- A rover's sensor tower needs a place for its data recorder and an interface box, 1.1 kg together.
- Datum: the tower's centre, seen from above; x across, y along, front at negative y.
- Support: two cross rails, 30 mm wide, at y = ±180, with M6 nuts in their top slots. A cover plate lies flat on the front rail's outer face at y = -195.
- Recorder: 150 × 96 mm, centred at (10, -50), with two M4 screws at x = -70 and 90.
- Interface box: 70 × 90 mm, centred at (20, 80), with two M4 screws at x = -20 and 60.
- The tower is 370 mm clear between its posts. A cable rises at (179, 158).
- Both boxes are changed from above, with one hand.
- 20 a year, outdoors under a roof.

The load is only 11 N, so a flat plate will do. Laser-cut 5052 sheet, 3.04 mm thick and 260 mm wide, spans the 330 mm between the rails. With all the weight in the middle it sags 11 × 330³ / (48 × 70,000 × 609) = 0.2 mm. No folded edge is needed.

The plate is 388 mm long. It rests on both rails and stops 1 mm short of their outer faces, so it can't hold the cover plate off the frame. At 260 mm wide it leaves 55 mm beside each post, which is the way up for the cable.

Four 6.6 mm holes at x = ±100 take the rail screws. The boxes' M4 screws go into nuts clinched in 5.4 mm holes from below, so nobody has to hold a nut under the shelf.

The part in FreeCAD (millimetres):

```python
"""Tower shelf."""

import FreeCAD as App
import Part
from FreeCAD import Vector

THIN = 3.04
CLEAR = {3: 3.4, 4: 4.5, 5: 5.5, 6: 6.6, 10: 11}  # clearance holes
CLINCH = {4: (5.4, 7.9), 5: (6.4, 8.7)}  # self-clinching nuts: hole and body
EAR = 10
COMPUTER = (150, 96, 46)
INTERFACE = (70, 90, 28)
PROFILE = 30
POST_Y = 180
TOWER_D = 2 * POST_Y + PROFILE
LOFT_W = 260
LOFT_SCREWS = [(i * 100, j * POST_Y) for j in (-1, 1) for i in (-1, 1)]
RECORDER_AT, INTERFACE_AT = (10, -50), (20, 80)


def ears(place, size):
    """The two screws of a flanged case."""
    return [(place[0] + s * (size[0] + EAR) / 2, place[1]) for s in (-1, 1)]


LOFT_UNIT_SCREWS = ears(RECORDER_AT, COMPUTER) + ears(INTERFACE_AT, INTERFACE)


def flat_plate(w, h, t, middle, *drilled):
    """A rectangular plate with broken corners; each further word is a list of places and their hole."""
    plate = Part.makeBox(w, h, t, Vector(-w / 2, -h / 2, 0))
    plate = plate.makeFillet(1.5, [e for e in plate.Edges if e.BoundBox.ZLength > t / 2])
    holes = [
        Part.makeCylinder(d / 2, t + 2, Vector(x - middle[0], y - middle[1], -1))
        for places, d in drilled
        for x, y in places
    ]
    return plate.cut(holes)


result = flat_plate(LOFT_W, TOWER_D - 2, THIN, (0, 0), (LOFT_SCREWS, CLEAR[6]), (LOFT_UNIT_SCREWS, CLINCH[4][0]))
Part.show(result)
```
